- Inner half of a toy robot's left thigh, a passive leg that swings 12 degrees each way.
- Datum: hip axis and the plane where the outer half joins; distances run inward.
- Torso: recess floor at 14.5, arched 23.8 above the axis. A 12.5 mm bore runs from there to 20.5.
- Two curved slots in that floor, at 12 mm radius and 35 degrees either side of upright, stop a 5 mm lug at 12 degrees.
- A fork plate with a 10.6 mm hole lies from 20.8 to 23.2. Two 2.2 mm screws at 12 mm radius hold it to this part.
- Torso pegs, 8 mm thick, enter 12 ahead and behind. Their rods reach to 11.
- Knee, 37 below: a tongue 14 thick, bore 7.9. The shin beside it has a round recess, 21 across, with its floor at 11.4. The torso ends 24 below the hip axis.
- Screws enter from this side at the knee, 16 below and 14 above.
- Outer half: a lip 1.4 high, 1.1 in from the skin, enters this half from 3 above the knee upward. Two forked ribs that keep the rods on reach to 7.55.
- Motor wires with a 2-pin JST PH plug pass the hip.
- Load: 20 N fore and aft at the knee.

The wires decide the hip: they must cross on the axis, where nothing pinches them. So the pivot is a hollow 12 mm shaft, moulded with this half, with a bore of at least 7.5 mm for the plug. Its end steps down to 10.4 mm to carry the fork plate.

Two 5 mm lugs pass through the torso's slots. They stop the swing and take the plate's screws. At the stop, 20 N at the knee makes 0.74 N m, or 31 N on each lug.

Moulded ABS with 2 mm walls keeps the inner face at 14 mm, and the inside clears the rods. A collar round the shaft stands further in, 0.15 mm off the recess floor, so the leg rubs there and not on its broad face. The top is an arc about the hip, 22 mm up, and clears the arch throughout the swing.

Slots 8.8 mm wide let the torso's pegs in. A boss carries this side of the knee, and recesses take the three screw heads.

The raised ring round the knee has a wide dish in its face, 15.5 mm across and 2.2 deep. With a dish only 9.4 mm across, the ring would be solid from 12 to 16.2, or 4.2 mm thick against the 2 mm wall, and would sink as it cools. The wide dish goes down to the level of the thigh's face. It leaves a floor of 2 mm and a rim 2.2 mm thick at its foot and 0.6 at its crest. The thickest spot, at the foot of the rim, has room for a ball of 2.6 mm.

The model, in CadQuery:

```python
"""Thigh left inner.

The hip axis runs along x through y = 0, z = 128, and the outer half joins at x = 0. The leg faces -y.
The half is drawn on +x and mirrored at the end, so that inward is -x in the result.
"""

import math
import cadquery as cq

WALL = 2.0
RIB = 1.3
DRAFT = 1.0
RIB_DRAFT = 0.6
SHUT_OFF = 4  # lean of faces where cavity and core shut on each other
CORNER_R = WALL / 2  # inside corners between walls
FAR = 42  # beyond the skin of every half
LIP_H, REBATE_IN = 1.4, 1.0  # lapped seam, measured in from the skin
UNDER = -LIP_H - 0.2  # where rooms begin
RECESS_D = 4.8
PILOT_D, CLEAR_D, BOSS_D, BOSS_FLOOR = 1.75, 2.4, 7.4, 2.0
LEG_X = 38
HIP = (0, 128)
KNEE = (0, 91)
HIP_SWING = 12
HIP_SHAFT_D = 12
HIP_SPIGOT_D = 10.4
HIP_BORE_D = 7.6
LUG_R, LUG_D, LUG_ANGLES = 12, 5.0, (125, 55)  # stop lugs round the hip
ROD_OFFSET = 12
ROD_ROOT_D = 8
RETAINER_X = (14.8, 17.2)
THIGH = [(-19, 91), (19.5, 91), (22.6, 150, 21.5), (-22.4, 150, 21.5)]
THIGH_HALF, THIGH_BEVEL = 14, 2  # the inner face is upright and does not lean out toward the hip
THIGH_SCREWS = [(0, 112), (0, 142)]
KNEE_RING_D, KNEE_RING_H = 20, 2.2
TONGUE_HALF = 7


def outline(corners, x=0.0, grow=0.0):
    """A side view through corners (y, z) or (y, z, radius) at x, grown all round."""
    points = [cq.Vector(*c[:2]) for c in corners]
    path = cq.Workplane("YZ", origin=(x, 0, 0))
    for k, corner in enumerate(corners):
        into = (points[k] - points[k - 1]).normalized()
        out = (points[(k + 1) % len(points)] - points[k]).normalized()
        point = points[k] + (into + out).cross(cq.Vector(0, 0, 1)) * (grow / (1 + into.dot(out)))
        radius = max(corner[2] + grow, 0.05) if len(corner) > 2 else 0
        turn = into.getAngle(out) / 2
        start = point - into * (radius * math.tan(turn))
        path = path.lineTo(start.x, start.y) if k else path.moveTo(start.x, start.y)
        if radius:
            middle = point + (out - into).normalized() * (radius * (1 / math.cos(turn) - 1))
            end = point + out * (radius * math.tan(turn))
            path = path.threePointArc((middle.x, middle.y), (end.x, end.y))
    return path.close().val()


def prism(corners, x0, x1, draft=DRAFT, grow=0.0):
    """A side view drawn from x0, where it has its size, to x1; it narrows by the draft, or widens if that is negative."""
    lean = abs(x1 - x0) * math.tan(math.radians(draft))
    return cq.Workplane(obj=cq.Solid.makeLoft([outline(corners, x0, grow), outline(corners, x1, grow - lean)], True))


def bevelled(corners, x0, x1, bevel, grow=0.0):
    """A drafted prism from x0 to x1 whose far edge is bevelled."""
    lean = (x1 - bevel - x0) * math.tan(math.radians(DRAFT))
    sections = [outline(corners, x0, grow), outline(corners, x1 - bevel, grow - lean), outline(corners, x1, grow - lean - bevel)]
    return cq.Workplane(obj=cq.Solid.makeLoft(sections, True))


def upright(edge):
    """Whether an edge lies in a side view."""
    return abs(edge.startPoint().x - edge.endPoint().x) < 1e-6


def box(y0, y1, z0, z1):
    return [(y0, z0), (y1, z0), (y1, z1), (y0, z1)]


def polar(at, radius, angle):
    """The (y, z) that lies radius from at, angle above +y."""
    return at[0] + radius * math.cos(math.radians(angle)), at[1] + radius * math.sin(math.radians(angle))


def turned(profile, at):
    """A profile of (x, radius) revolved about the line along x through (y, z)."""
    plane = cq.Plane(origin=(0, *at), xDir=(1, 0, 0), normal=(0, -0.8, 0.6))
    return cq.Workplane(plane).polyline(profile).close().revolve(360, (0, 0), (1, 0))


def peg(at, d, x0, x1, draft=DRAFT):
    """A round boss or hole along x at (y, z), d across at x0, narrowing toward x1 by the draft."""
    far_r = d / 2 - abs(x1 - x0) * math.tan(math.radians(draft))
    return turned([(x0, 0), (x0, d / 2), (x1, far_r), (x1, 0)], at)


def pilot(at, mouth, bottom, d=PILOT_D):
    """The hole that a screw forms its thread in, or that takes a peg, with a lead-in at its mouth."""
    way, r = math.copysign(1, bottom - mouth), d / 2
    narrow = r - abs(bottom - mouth) * math.tan(math.radians(RIB_DRAFT))
    return turned([(mouth - 0.3 * way, 0), (mouth - 0.3 * way, r + 0.45), (mouth + 0.3 * way, r), (bottom, narrow), (bottom, 0)], at)


def rib(y0, y1, z0, z1, x0=0.0):
    """A rib that runs from x0 out to the wall."""
    return prism(box(y0, y1, z0, z1), x0, FAR, -RIB_DRAFT)


def arc_slot(centre, radius, middle, sweep, width, x0, x1):
    """A curved slot or lug with round ends, which runs sweep degrees each way from middle."""
    first, last = middle - sweep, middle + sweep
    inner, outer = radius - width / 2, radius + width / 2
    return (
        cq.Workplane("YZ", origin=(x0, 0, 0))
        .moveTo(*polar(centre, outer, first))
        .threePointArc(polar(centre, outer, middle), polar(centre, outer, last))
        .threePointArc(polar(polar(centre, radius, last), width / 2, last + 90), polar(centre, inner, last))
        .threePointArc(polar(centre, inner, middle), polar(centre, inner, first))
        .threePointArc(polar(polar(centre, radius, first), width / 2, first - 90), polar(centre, outer, first))
        .close()
        .extrude(x1 - x0)
    )


ROD_ANGLES = {"front": 180, "rear": 0}
LUGS = [polar(HIP, LUG_R, angle) for angle in LUG_ANGLES]
THIGH_LONG = [(y, z - 16 * (z == KNEE[1]), *r) for y, z, *r in THIGH]  # runs on past its open end
THIGH_LAP = box(-30, 30, KNEE[1] + 3, 160)
THIGH_MOUTH = box(-30, 30, KNEE[1] - 3, KNEE[1] + 2)  # the room widens toward the seam here, where cavity and core shut on each other

half, bevel, ring = THIGH_HALF, THIGH_BEVEL, KNEE_RING_D / 2
top, lug_end, end = half + KNEE_RING_H, LEG_X - RETAINER_X[1], LEG_X - RETAINER_X[0]
r, spigot = HIP_SHAFT_D / 2, HIP_SPIGOT_D / 2

outside = (
    bevelled(THIGH_LONG, 0, half, bevel)
    .edges()
    .filter(lambda e: upright(e) and e.Center().x > 1 and e.Center().z > KNEE[1])
    .fillet(2.5)
    .cut(prism(box(-40, 40, 60, KNEE[1]), -1, FAR, -RIB_DRAFT))
    .union(turned([(0, 0), (0, ring + 0.15), (top - 1.3, ring - 0.1), (top, ring - 1.6), (top, 0)], KNEE))
    .cut(peg(KNEE, 2 * ring - 4.5, half, FAR, -DRAFT))  # leaves a floor as thick as the wall
    .union(turned([(half - 1, 0), (half - 1, r + 1.1), (half + 0.35, r + 1.1), (half + 0.35, r + 0.05), (lug_end - 0.4, r - 0.03), (lug_end, r - 0.4), (lug_end, spigot),
                   (end - 0.4, spigot), (end, spigot - 0.4), (end, 0)], HIP))
)
for at in LUGS:
    outside = outside.union(peg(at, LUG_D + 0.1, half - 1, lug_end, RIB_DRAFT))
for at in LUGS:
    outside = outside.cut(pilot(at, lug_end, half - 0.5))

room = (
    bevelled(THIGH_LONG, UNDER, half - WALL, bevel - 1, -WALL)
    .edges()
    .filter(lambda e: upright(e) and e.Center().x > 0.5)
    .fillet(CORNER_R)
    .union(prism(THIGH_LONG, half - WALL - bevel + 0.5, UNDER, -SHUT_OFF, grow=-WALL).intersect(prism(THIGH_MOUTH, UNDER, FAR)))
    .cut(rib(KNEE[0] - RIB / 2, KNEE[0] + RIB / 2, KNEE[1] - 3.5, KNEE[1] + 7, TONGUE_HALF + 0.2))  # centres the tongue
    .union(peg(HIP, HIP_BORE_D + 0.2, half - 3, end + 1, RIB_DRAFT))
)
for angle in ROD_ANGLES.values():
    room = room.union(arc_slot(HIP, ROD_OFFSET, angle, HIP_SWING + 2, ROD_ROOT_D + 0.8, half - 3, half + 1))

# the recesses for the heads of the screws, and the bosses round them
for at in [KNEE, *THIGH_SCREWS]:
    outside = outside.cut(peg(at, RECESS_D, BOSS_FLOOR, FAR, -RIB_DRAFT))
    room = room.cut(peg(at, BOSS_D, 0, FAR, -RIB_DRAFT)).union(peg(at, CLEAR_D, -0.5, BOSS_FLOOR + 0.5, 0))

step = (
    prism(THIGH_LONG, -1, LIP_H + 0.1, 0, grow=-REBATE_IN)
    .cut(prism(THIGH_LONG, -2, 2, 0, grow=-WALL - 0.4))
    .intersect(prism(THIGH_LAP, -5, 5, 0, grow=0.3))
)

result = outside.cut(room.union(step)).mirror("YZ")
```
